This is the top skin of a robot's level arm, a welded box with walls 240 mm apart inside, rounded about the shoulder axis and about the elbow axis 900 mm away. With the shoulder axis as datum, these pieces pass through it and are welded in: a 220 mm tube at 0, 56 mm sockets at 215 and 685, and a 226 mm ring at 900. Corrugated hoses end in M32 × 1.5 fittings at 285 and 625, and a fitter must reach the cables between them. Motor cables leave through a 33 mm grommet at 735, 62 mm to one side. Setting pins of 8 mm pass at 160, and at 801, 99 mm to the other side. Bending is 3.5 kN m at the shoulder and 2.6 at mid-length, with the skins 109 mm apart. The yearly need is 200.

Tube, sockets and ring come through this one flat piece, so a laser-cut blank of 5 mm S235 places them all and serves as its own welding jig. Its outline fits between the walls, 240 mm wide with round ends. Holes for welded pieces are 0.2 mm larger than the piece.

For the fitter's hand there is a 140 mm opening at 455, midway between the hoses, with four M4 threads round it for a lid. This is the weakest section: 100 mm of width remain. The bending there puts 2.6 kN m / 109 mm = 24 kN into the skin, or 48 MPa if the walls gave no help. Left sharp from the laser, the opening's two edges would cut the fitter's hand, so both are broken by 0.3 mm on the blank, before it is welded in.

In 5 mm the M32 × 1.5 threads have about three turns, enough for plastic hose fittings. Threads are cut, and the 8 mm pin holes reamed, after welding, so that distortion doesn't spoil them.

The model, in CadQuery:

```python
"""Upper deck."""

import math

import cadquery as cq

M4 = 4
M32 = 32
WELD_PLAY = 0.2  # on the diameter of a cut hole that a ring or pin is welded into
EDGE_BREAK = 0.3  # on cut edges that a hand meets, brushed on the cut blank
UPPER_ARM = 900
ELBOW_GEAR_HOUSING = 226
UPPER_W = 250
UPPER_T = 5
HUB = 220
UPPER_HOSES = (285, 625)
UPPER_GROMMET = (735, -62)
UPPER_HATCH = 140
UPPER_HATCH_X = 455
STOP_R = 215
STOP_SOCKET = 56
MASTER_PIN, SHOULDER_MASTER, ELBOW_MASTER = 8, 160, (140, 135)  # a pin through both links sets the encoder: at this radius and joint angle
GROMMET = 33

upper_pins = [(x, 0) for x in (STOP_R, UPPER_ARM - STOP_R)]
elbow_angle = math.radians(ELBOW_MASTER[1])
master_holes = [
    (SHOULDER_MASTER, 0),
    (UPPER_ARM + ELBOW_MASTER[0] * math.cos(elbow_angle), ELBOW_MASTER[0] * math.sin(elbow_angle)),
]

width = UPPER_W - 2 * UPPER_T
plate = (
    cq.Workplane("XY")
    .center(UPPER_ARM / 2, 0)
    .slot2D(UPPER_ARM + width, width)
    .extrude(UPPER_T)
    .faces(">Z")
    .workplane(origin=(0, 0, 0))
    .pushPoints([(0, 0)])
    .hole(HUB + WELD_PLAY)
    .pushPoints([(UPPER_HATCH_X, 0)])
    .hole(UPPER_HATCH)
    .edges("%CIRCLE")
    .filter(lambda edge: abs(edge.radius() - UPPER_HATCH / 2) < 0.01)
    .chamfer(EDGE_BREAK)  # round the hand opening, on both faces
)

result = (
    plate.faces(">Z")
    .workplane(origin=(0, 0, 0))
    .pushPoints(upper_pins)
    .hole(STOP_SOCKET + WELD_PLAY)
    .pushPoints(master_holes)
    .hole(MASTER_PIN)
    .pushPoints([(UPPER_ARM, 0)])
    .hole(ELBOW_GEAR_HOUSING + WELD_PLAY)
    .pushPoints([(x, 0) for x in UPPER_HOSES])
    .hole(M32)
    .pushPoints([UPPER_GROMMET])
    .hole(GROMMET)
    .center(UPPER_HATCH_X, 0)
    .polarArray((UPPER_HATCH + 18) / 2, 45, 360, 4)
    .hole(M4)
)
```
